- Middle stage of a toy's leg gearbox. It takes drive from a small pinion and passes it, slower, to a large wheel.
- Turns on a fixed 2 mm steel pin. Datum: one pin boss, facing the gear; the other boss faces it 11.0 mm away. Both are 4 mm across.
- Driving pinion: acetal, 10 teeth, module 0.5, shifted out by 0.3 module; 9.5 mm from the pin, present from 3.7 to 11.2 mm.
- Driven wheel: glass-filled nylon, 30 teeth, module 0.5, shifted in by 0.3 module; 10 mm from the pin, from 0.6 to 7.0 mm.
- Chamber round the pin: 15.5 mm in diameter.
- About 200 rpm at most; 0.086 N m through this gear when a leg is forced.
- 200,000 a year; greased for life.

The centre distances fix the teeth. At module 0.5, 9.5 mm with a 10-tooth pinion asks for 28 teeth, and 10 mm with a 30-tooth wheel asks for 10. The stage pair so gives 2.8 and 3 to 1. The small pinion is shifted out by 0.3 module, which thickens its roots, and the 28-tooth wheel in by as much, to suit their mates.

Both sets of teeth are one PA6 moulding, so no joint has to carry the torque. The worst load is 0.086 / 0.0025 = 34 N on the 10-tooth end. Over 6.4 mm of face that is about 36 MPa at the root, which nylon bears for a moment.

The pinion is 7.2 mm long and covers the driven wheel's full width. The large end starts 0.4 mm beyond that wheel's face. In all, 10.6 mm of length leaves 0.4 mm of end play. The bore is 2.1 mm. The gate lies outside the 4 mm boss, so its stub can't rub.

The model, in CadQuery:

```python
"""Second gear, about its pin's axis, midway in its end play. The datum boss's face lies at z = -1.8, and z runs from there toward the other boss."""

import math
import cadquery as cq

PIN_D = 2  # gear pins

MODULE = 0.5
SHIFT = 0.3  # pinions of 10 and 11 teeth are shifted out by this many modules, their wheels in
ROOT_ROUND = 0.5  # height of the round at the bottom of each gap, in modules
BACKLASH = 0.05  # taken off each tooth
GEAR_BORE = PIN_D + 0.1


def toothed(module, teeth, shift, z0, z1):
    """A tooth lies on +x."""
    pitch, angle = module * teeth / 2, math.radians(20)
    base, root, tip = pitch * math.cos(angle), pitch - module * (1.25 - shift), pitch + module * (1 + shift - 0.2 * (shift > 0))
    thick = module * (math.pi / 2 + 2 * shift * math.tan(angle)) - BACKLASH

    def flank(r):
        roll = math.acos(min(base / r, 1))
        return thick / 2 / pitch + math.tan(angle) - angle - math.tan(roll) + roll

    def point(r, turn):
        return r * math.cos(turn), r * math.sin(turn)

    neck = root + ROOT_ROUND * module
    half, step = (base + tip) / 2, 2 * math.pi / teeth
    outline = cq.Workplane("XY", origin=(0, 0, z0)).moveTo(*point(base, -flank(base)))
    for k in range(teeth):
        middle = k * step
        left, right = middle + flank(base), middle + step - flank(base)
        outline = (
            outline.threePointArc(point(half, middle - flank(half)), point(tip, middle - flank(tip)))
            .lineTo(*point(tip, middle + flank(tip)))
            .threePointArc(point(half, middle + flank(half)), point(base, left))
            .lineTo(*point(neck, left))
            .threePointArc(point(root, middle + step / 2), point(neck, right))
            .lineTo(*point(base, right))
        )
    return outline.close().extrude(z1 - z0)


PINION_TEETH, SECOND_TEETH = 10, 28
back, front = -1.6, 9  # the gear's ends along its pin
GEAR_STEP = 5.6  # where its wheel and its pinion meet

result = (
    toothed(MODULE, PINION_TEETH, SHIFT, back, GEAR_STEP)
    .union(toothed(MODULE, SECOND_TEETH, -SHIFT, GEAR_STEP, front))
    .cut(cq.Workplane("XY", origin=(0, 0, back)).circle(GEAR_BORE / 2).extrude(front - back))
)
```
